We need the shaft on which a blimp's propeller and wing unit swivels. All positions are along its axis from the hull's rim.

Two bearings of 8 mm bore sit at 8 to 11.5 and 42.5 to 46. A collar and a gear grip it with 1.9 mm screw points from the left, seen from the hull, at 15 and 26, and need about 1.5 mm of endwise adjustment. A guard post ends at 64.5; its vertical M2 bolt passes at 60.5, 4.5 mm to the left of the axis. More M2 bolts cross the axis at 177, level, and 263.5, upright. The wing's root ends at 279.

Three 1.2 mm motor wires run inside from the hull end and come out on top between 70 and 96. Their plugs are 12 mm long with 3 mm sleeves. Worst load: 7 N across the axis at 711, from any side. Fifty a year.

Wires inside and 8 mm bearings outside call for a tube: 7.99 × 6 mm, from 7.5 to 279. The 7 N blow bends it with 4.7 N m at the front bearing, or 137 MPa on 34 mm³.

The wires' window is the weak place. It is 12 × 4.5 mm, centred at 89, so that a plug can slip in lengthwise. With the blow from above or below, the section left there sees about 260 MPa. That decides for 7075-T6.

Drawn tube is sawn to length and ground centreless, which gives a sliding fit in both bearings. Slots of 3.5 × 2 mm take the screw points; they key collar and gear, and leave 1.6 mm for setting the bearings' play.

The post's bolt lies in a shallow groove across the shaft's side, because a hole through the middle would run into the wires. Beyond the window the bore is empty, so the other two bolts pass straight through 2.1 mm holes. The shaft is anodised black. A dyed coat of about 15 µm grows outward by a third, which adds 0.01 mm to the diameter; so the tube is ground to 7.98 mm, to finish at 7.99.

Sharp edges would chafe the wires. A nylon grommet lines the window. The bore's sawn end at the hull turns against the wires as the unit swivels, so its edge is rounded by 0.3 mm before the shaft is anodised. The two slots for the screw points break through into the bore beside the same wires, so their inner edges, which the model still has sharp, must be brushed smooth at that stage too.

The part in CadQuery (millimetres):

```python
"""Swivel shaft, along X from its hull end, which lies 7.5 mm from the hull's rim; Z is up."""

import cadquery as cq

M2_CLEARANCE = 2.2
BEARING = (8, 12, 3.5)  # MR128ZZ
REAR_BEARING = 8
GEAR_HUB_X = 23
COLLAR_X = REAR_BEARING + BEARING[2]
SET_SCREWS = (COLLAR_X + 3.5, GEAR_HUB_X + 3)
SHAFT_D, SHAFT_BORE, SHAFT_X = 7.99, 6, (7.5, 279)
MOUTH_R = 0.3  # rounds the bore's edge at the hull, which turns against the wires
DOG_SLOT = (3.5, 2)  # the inner edges are brushed smooth before anodising
WIRE_WINDOW_X = 89
WIRE_WINDOW = (12, 4.5)
PROP_X = 162
GUARD_D = 215
EYE_X = 15
HUB_BOLT = 6
CROSS_BOLT_HOLE = 2.1
COTTER_Y = 4.5
GUARD_R = GUARD_D / 2
HUB_BOLTS = (PROP_X - GUARD_R + HUB_BOLT, PROP_X + GUARD_R - HUB_BOLT)

CROSS_BOLTS = (HUB_BOLTS[0], PROP_X + EYE_X, HUB_BOLTS[1])  # of the guard post, the motor's saddle (at 177 from the rim) and the wing's root

start = SHAFT_X[0]
shaft = (
    cq.Workplane("YZ")
    .circle(SHAFT_D / 2)
    .circle(SHAFT_BORE / 2)
    .extrude(SHAFT_X[1] - start)
    .faces("<X")
    .edges(cq.selectors.RadiusNthSelector(0))
    .fillet(MOUTH_R)
)

dog_slots = (
    cq.Workplane("XZ")
    .pushPoints([(x - start, 0) for x in SET_SCREWS])
    .slot2D(*DOG_SLOT)
    .extrude(-SHAFT_D)
)
cotter_notch = cq.Workplane("XY", origin=(CROSS_BOLTS[0] - start, COTTER_Y, 0)).box(
    M2_CLEARANCE, CROSS_BOLT_HOLE, SHAFT_D
)
saddle_hole = (
    cq.Workplane("XZ", origin=(CROSS_BOLTS[1] - start, 0, 0))
    .circle(CROSS_BOLT_HOLE / 2)
    .extrude(SHAFT_D, both=True)
)
wing_hole = (
    cq.Workplane("XY", origin=(CROSS_BOLTS[2] - start, 0, 0))
    .circle(CROSS_BOLT_HOLE / 2)
    .extrude(SHAFT_D, both=True)
)
wire_window = (
    cq.Workplane("XY", origin=(WIRE_WINDOW_X - start, 0, 0))
    .slot2D(*WIRE_WINDOW)
    .extrude(SHAFT_D)
)

result = (
    shaft.cut(dog_slots)
    .cut(cotter_notch)
    .cut(saddle_hole)
    .cut(wing_hole)
    .cut(wire_window)
)
```
